The part carries a folding-blade rotor of a small quadcopter and turns at up to 10,100 rpm in two oiled bronze bushes of 2.5 mm bore. Heights from the arm's underside: the bushes lie from -1 to 1.5 and from 9.6 to 12.1, a plastic gear with a 2.52 mm bore sits between them from 1.6 to 9.5 and must be pressed on from below, and above them a plastic hub offers a hexagonal socket, 2.16 mm across flats, from 13.3 to a floor at 16.6. An M1.4 x 6 screw with its head bearing at 20.5 holds the hub down; torque is 4.9 mN m in flight and 21 when blocked, lift is 0.5 N, and 800,000 are made a year.

Torque enters at the gear and leaves at the hub, and both are plastic, so each joint needs a shape that bites. The shaft is headed from C10C wire, which suits 800,000 small stepped pieces, and is 17.4 mm long.

A knurled seat, 2.6 mm across and 6 mm long, grips the gear. The journals on both sides are ground to 2.46 mm. That gives 0.04 mm of running clearance in the bushes, and lets the gear slide over the lower journal before it meets the knurl.

The top 3.5 mm is a hexagon, 2.1 mm across flats. Its end is drilled 1.1 mm and tapped M1.4 to a depth of 2.7 mm, of which the screw uses 2.1. This is the weakest section, with 0.35 mm of steel outside the thread. Taken as a tube of 2.1 by 1.4 mm, it sees about 15 MPa at 21 mN m, which is little for steel.

CAD program (CadQuery, mm):

```python
"""Rotor shaft."""

import math
import cadquery as cq

SMALL = 1.4
JOURNAL_D, SEAT_D, SEAT_Z, SHAFT_Z = 2.46, 2.6, (2.6, 8.6), (-0.8, 16.6)
HEX_FLATS = 2.1
HEX_Z = 13.1
TAP_DEPTH = 2.7
TAP_DRILL = 1.1
TAP_DRILL_DEPTH = 3.3


def shaft_profile(journal=JOURNAL_D):
    """Radius and height; the gear's seat is knurled."""
    r, (foot, top) = journal / 2, SHAFT_Z
    return [(0, foot), (r - 0.3, foot), (r, foot + 0.3), (r, SEAT_Z[0] - 0.2), (SEAT_D / 2, SEAT_Z[0]), (SEAT_D / 2, SEAT_Z[1]), (r, SEAT_Z[1] + 0.2), (r, top - 0.3), (r - 0.25, top), (0, top)]


top = SHAFT_Z[1]
around_hexagon = (
    cq.Workplane("XY", origin=(0, 0, HEX_Z))
    .circle(SEAT_D / 2)
    .polygon(6, 2 * HEX_FLATS / math.sqrt(3))
    .extrude(top - HEX_Z)
)
shaft = (
    cq.Workplane("XZ")
    .polyline(shaft_profile())
    .close()
    .revolve(360, (0, 0, 0), (0, 1, 0))
    .cut(around_hexagon)
)
shaft = shaft.faces(">Z").workplane(origin=(0, 0, top)).hole(SMALL, TAP_DEPTH)
shaft = shaft.faces(">Z").workplane(origin=(0, 0, top)).hole(TAP_DRILL, TAP_DRILL_DEPTH)

result = shaft
```
